Inside the hinged cover of a fibre splicer, this frame guides two fibre pressers and aims two lamps. Origin: the joint, with the cover shut; x forward, y along the fibre, z up, in mm.

- The cover offers flat seats at z 15, with M2 screws from above at (0, ±14) and (0, ±18.3).
- Pressers at y ±4.5: shanks 4.4 x 2.4, heads 6 x 3.8 resting at z 15. They slide 2 mm upward under 0.1 N and must not stick or tilt.
- Lamps, 3 across with a 3.8 flange, point at the origin from 45° front and rear. Flange face 22.7 from the origin.
- The cover's inner wall, x 28.5 to 30.4, has gaps at y ±9.3 to ±13.1 from z 4 to 14.5; close them against draught.
- 4 mm hinge pins cross at x 50.5, z 6.5.
- Electrode caps reach z 5.3 within y ±8.
- 2,000 a year.

Loads are tiny, but pressers and lamps must keep their places relative to each other. One PC-ABS moulding holds them all. Holes for inserts, lamps and hinge are drilled after moulding, because they run in several directions.

A bar 41.4 x 7.4 x 4 mm lies against the cover's seats, with four M2 inserts. Below it, each presser has a sleeve that makes its guide 8.5 mm long. The shank has 0.15 mm of play a side at the top and about half that at the bottom, so it slides without much tilt.

Two side arms, 3 mm thick, carry sloping plates with the lamp seats at 45°. The lamp holes are 3.2 mm, because a lamp slightly over size won't go into a hole of the lamps' own 3 mm. The flange, flat on its seat, still aims the lamp. The arms pass outside the electrode caps. Each has a tab that fills most of its gap in the cover's inner wall. Slits of 0.4 to 0.8 mm stay open round it, about 40% of the gap's area, so it damps a draught but doesn't seal. The gaps must be closed, so this is a miss: a strip of soft foam 1 mm thick must be stuck round each tab, where the slits squeeze it. The model doesn't have this foam yet.

The arms run on to the hinge, where 4.5 mm holes let the 4 mm pins pass freely. The screws alone locate the frame.

The part in CadQuery (millimetres):

```python
"""Presser frame. The joint, the brief's origin, is at z 92.5 here."""

import cadquery as cq

SIDES = (-1, 1)  # left, right
DRAFT = 1
M2_INSERT = 3
FIBRE_Z = 92.5
HINGE = (50.5, 99)
PIN_D = 4
ARM_Y = (9.7, 12.7)
SCREEN_X = (28.5, 30.4)  # a wall in the cover shuts the hinge off from the arc
BAR_Z, BAR_TOP, BAR_SCREWS = 103.5, 107.5, [(0, s * y) for y in (14, 18.3) for s in SIDES]
PRESSER_Y = 4.5
LAMP_SEAT, LAMP_D = 22.7, 3  # from the fibre
LAMP_HOLE = LAMP_D + 0.2  # lets in lamps slightly over size; their flanges aim them
BLOCK_TOP = 96.5


def both(half):
    """A symmetric outline from its right half."""
    return half + [(x, -y) for x, y in half[::-1]]


x, z = HINGE
ARM_TOP = [(-18, 106.6), (-11, 113.6), (-9, 113.6), (-3.7, BAR_TOP), (3.7, BAR_TOP), (9, 113.6), (11, 113.6), (18, 106.6), (38, 106), (x + 3.6, z + 2.6)]
ARM_BOTTOM = [
    (x + 3.5, z - 3.5), (x - 3, z - 3.5), (42, 101), (31, 101.3),
    (SCREEN_X[1], BLOCK_TOP + 0.4), (SCREEN_X[0], BLOCK_TOP + 0.4),
    (27.8, 101.4), (23, 101.5), (22, 98), (19, 98), (16, BAR_Z), (-17.9, BAR_Z),
]
BAR_L, ARM_HOLE = 41.4, PIN_D + 0.5  # the screws locate the frame; the cover's pins pass its arms freely


def lamp_boss():
    outline = both([(11.4, 4), (14.3, 8.5), (17.2, 4)])
    sketch = cq.Sketch().polygon(outline + outline[:1]).vertices().fillet(1)
    boss = cq.Workplane("XY", origin=(0, 0, 113)).placeSketch(sketch).extrude(100 - 113, taper=DRAFT)
    boss = boss.intersect(lamp_axis.workplane(offset=LAMP_SEAT - 3.4).circle(20).extrude(2.4))
    for px, py in both([(13, 4), (14.3, 5.8), (15.6, 4)]):
        top = FIBRE_Z + (LAMP_SEAT - 2.8) * 2 ** 0.5 - px
        boss = boss.cut(cq.Workplane("XY", origin=(px, py, 100)).circle(0.5).extrude(top - 100))
    return boss


# arms, their flanks drafted away from the top
flanks = (
    cq.Workplane("XY", origin=(0, 0, 113.6))
    .pushPoints([(0, s * sum(ARM_Y) / 2) for s in SIDES])
    .rect(150, ARM_Y[1] - ARM_Y[0])
    .extrude(-20, taper=DRAFT)
)
arms = (
    cq.Workplane("XZ")
    .polyline(ARM_TOP + ARM_BOTTOM).close()
    .moveTo(x, z).circle(ARM_HOLE / 2)
    .extrude(ARM_Y[1], both=True)
    .edges("|Y").edges(cq.selectors.BoxSelector((x + 3, -1, z - 4), (x + 4, 1, z + 3)))
    .fillet(3.4)
    .edges("|Y").edges(cq.selectors.BoxSelector((x - 3.1, -1, z - 3.6), (x - 2.9, 1, z - 3.4)))
    .fillet(3)
    .intersect(flanks)
)

# lamp plate
lamp_axis = cq.Workplane(cq.Plane((0, 0, FIBRE_Z), (0, 1, 0), (1, 0, 1)))
lamp = (
    cq.Workplane("XZ")
    .polyline([(11, 113.6), (18, 106.6), (17.95, BAR_Z), (11.05, 110.4)]).close()
    .extrude(ARM_Y[0] + 0.5, both=True)
    .union(lamp_boss())
    .cut(lamp_axis.workplane(offset=18).circle(LAMP_HOLE / 2).extrude(LAMP_SEAT + 0.1 - 18))
)

# presser blocks and the guides through them
presser_points = [(0, s * PRESSER_Y) for s in SIDES]
blocks = (
    cq.Workplane("XY", origin=(0, 0, BAR_Z))
    .pushPoints(presser_points)
    .placeSketch(cq.Sketch().rect(7, 5).vertices().fillet(1.5))
    .extrude(99 - BAR_Z, taper=DRAFT)
)
guides = (
    cq.Workplane("XY", origin=(0, 0, BAR_TOP))
    .pushPoints(presser_points)
    .placeSketch(cq.Sketch().rect(4.7, 2.7).vertices().fillet(1.2))
    .extrude(99 - BAR_TOP, taper=DRAFT / 2)
)
screws = (
    cq.Workplane("XY", origin=(0, 0, BAR_Z))
    .pushPoints(BAR_SCREWS)
    .circle(M2_INSERT / 2)
    .extrude(BAR_TOP - BAR_Z)
)

result = (
    cq.Workplane("XY", origin=(0, 0, BAR_TOP))
    .rect(7.4, BAR_L)
    .extrude(BAR_Z - BAR_TOP, taper=DRAFT)
    .union(arms)
    .union(lamp)
    .union(lamp.mirror("YZ"))
    .union(blocks)
    .cut(guides)
    .cut(screws)
)
```
